- Six of these span the width of a large robot gripper, 1,200 a year in all.
- Datum: the rib's middle, at its bottom edge.
- Four lengthwise ribs of 2.5 mm sheet cross it at 240 and 520 mm to either side. They have the same height and are slotted from the top to half of it.
- A rail lies along nearly the whole bottom edge. A hub plate lies 94 mm above it and reaches 255 mm to either side on the two inner ribs.
- Side skirts stand at both ends, 1,995 mm apart inside. Each takes two M5 screws, 12 and 48 mm up, 20.75 mm from the rib's mid-plane.
- Worst bending, on an inner rib: 170 N m at the hub's edge, 70 N m at the outer crossing.
- Air hoses and sensor leads must pass through. Low mass matters.

Low mass and room for hoses point to a truss, and a laser cuts one from flat sheet at no extra set-up. I use 2.5 mm stainless 304, which welds well and needs no paint.

The web is 94 mm high with 20 mm chords and triangular windows, six cells to a bay. The chords' middles are 74 mm apart, so 170 N m puts 2.3 kN into each, or 46 MPa on 50 mm².

Slots 2.7 mm wide, open at the bottom, take the crossing ribs to half height, so the grid locates itself before welding. The web stays solid for 22 mm on both sides of each crossing. At the outer one, 47 mm of height is left: 70,000 / 920 mm³ = 76 MPa, without counting the rail. At the inner one, hub plate and rail bridge the slot.

Each end is folded into a 32 mm flange with two 5.5 mm holes, so the skirts need no separate brackets.

CAD program (build123d, mm):

```python
"""Cross rib, lying on its side: x runs along it, and y is up from its bottom edge. The web's mid-plane is at z = 1.25, and the end flanges point to +z."""

import math
from build123d import *

XY = Plane.XY
CUT = Mode.SUBTRACT
CLEARANCE = {3: 3.4, 4: 4.5, 5: 5.5, 6: 6.6, 8: 9, 10: 11, 12: 13.5, 16: 17.5}
GRIPPER_Y = 2000
SKIRT_TOP = -10
SKIRT_HEIGHT = 200
SHEET_T = 2.5
UNION_T = 75
ADAPTER_T = 25
HUB_T = 6
RIB_TOP = -UNION_T - ADAPTER_T - HUB_T
SKIRT_Z = SKIRT_TOP - SKIRT_HEIGHT
RIB_FLANGE = 32
RIB_Z = SKIRT_Z + 10
LONG_RIBS_Y = (-520, -240, 240, 520)


def rounded(corners):
    """Each corner as one point, or as start, middle and end of its fillet; a fillet takes less than half of each side."""
    points, bends = [Vector(*c[:2]) for c in corners], []
    for k, (point, corner) in enumerate(zip(points, corners)):
        back, on = points[k - 1] - point, points[(k + 1) % len(points)] - point
        if len(corner) < 3 or not corner[2]:
            bends.append([point])
            continue
        half = math.radians(back.get_angle(on)) / 2
        reach = min(corner[2] / math.tan(half), 0.49 * back.length, 0.49 * on.length)
        back, on = back.normalized(), on.normalized()
        bends.append([point + back * reach, point + (back + on).normalized() * reach * (1 - math.sin(half)) / math.cos(half), point + on * reach])
    return bends


def outline(corners, plane=XY):
    """A closed sketch through corners (x, y) or (x, y, fillet radius)."""
    with BuildSketch(plane) as sketch:
        with BuildLine():
            bends = rounded(corners)
            for bend, following in zip(bends, bends[1:] + bends[:1]):
                if len(bend) == 3:
                    ThreePointArc(*bend)
                if (following[0] - bend[-1]).length > 1e-6:
                    Line(bend[-1], following[0])
        make_face()
    return sketch.sketch


def box(x0, x1, y0, y1, radius=0):
    return [(x0, y0, radius), (x1, y0, radius), (x1, y1, radius), (x0, y1, radius)]


def pierced(corners, *hole_sets):
    """A flat blank: its outline, less (diameter, spots) holes."""
    with BuildSketch() as blank:
        add(outline(corners))
        for d, spots in hole_sets:
            if spots:
                with Locations(*spots):
                    Circle(d / 2, mode=CUT)
    return blank.sketch


RIB_HEIGHT = RIB_TOP - RIB_Z
RIB_CHORD = 20
RIB_POST = 22
RIB_CELLS = 6
SKIRT_SCREW_Z = (22, 58)
RIB_SCREW_Z = [z + SKIRT_Z - RIB_Z for z in SKIRT_SCREW_Z]
CROSS_RIB = GRIPPER_Y - 2 * SHEET_T
RIB_SCREW = 22


def flange_blank(height, screws=RIB_SCREW_Z):
    return pierced([(0, 0), (RIB_FLANGE - 2 * SHEET_T, 0, 4), (RIB_FLANGE - 2 * SHEET_T, height, 4), (0, height)], (CLEARANCE[5], [(RIB_SCREW - 2 * SHEET_T, z) for z in screws]))


def rib_web(length, crossings, slot_from_top):
    """A truss web, half-lapped where other ribs cross it."""
    ends, low, high, windows = [-length / 2, *crossings, length / 2], RIB_CHORD, RIB_HEIGHT - RIB_CHORD, []
    for a, b in [(a + RIB_POST, b - RIB_POST) for a, b in zip(ends, ends[1:]) if b - a > RIB_HEIGHT]:
        cell = (b - a) / RIB_CELLS
        for k in range(RIB_CELLS + 1):
            x, (base, tip) = a + k * cell, (high, low + 5) if k % 2 else (low, high - 5)
            windows.append(outline([(max(x - cell + 6, a), base, 4), (min(x + cell - 6, b), base, 4), (x, tip, 4)]))
    with BuildSketch() as web:
        add(outline(box(2 * SHEET_T - length / 2, length / 2 - 2 * SHEET_T, 0, RIB_HEIGHT)))
        with Locations(*[(x, RIB_HEIGHT * slot_from_top) for x in crossings]):
            Rectangle(SHEET_T + 0.2, RIB_HEIGHT, mode=CUT)
        add(windows, mode=CUT)
    return web.sketch


web = rib_web(CROSS_RIB, LONG_RIBS_Y, False)
length = CROSS_RIB
height = RIB_HEIGHT
screws = RIB_SCREW_Z

with BuildPart() as part:
    extrude(web, SHEET_T)
    for way, end in ((1, -1), (-1, 0)):
        revolve(part.faces().sort_by(Axis.X)[end], Axis((way * (length / 2 - 2 * SHEET_T), 0, 2 * SHEET_T), (0, -way, 0)), 90)
        extrude(Plane((way * length / 2, 0, 2 * SHEET_T), x_dir=(0, 0, 1), z_dir=(-1, 0, 0)) * flange_blank(height, screws), way * SHEET_T)

result = part.part
```
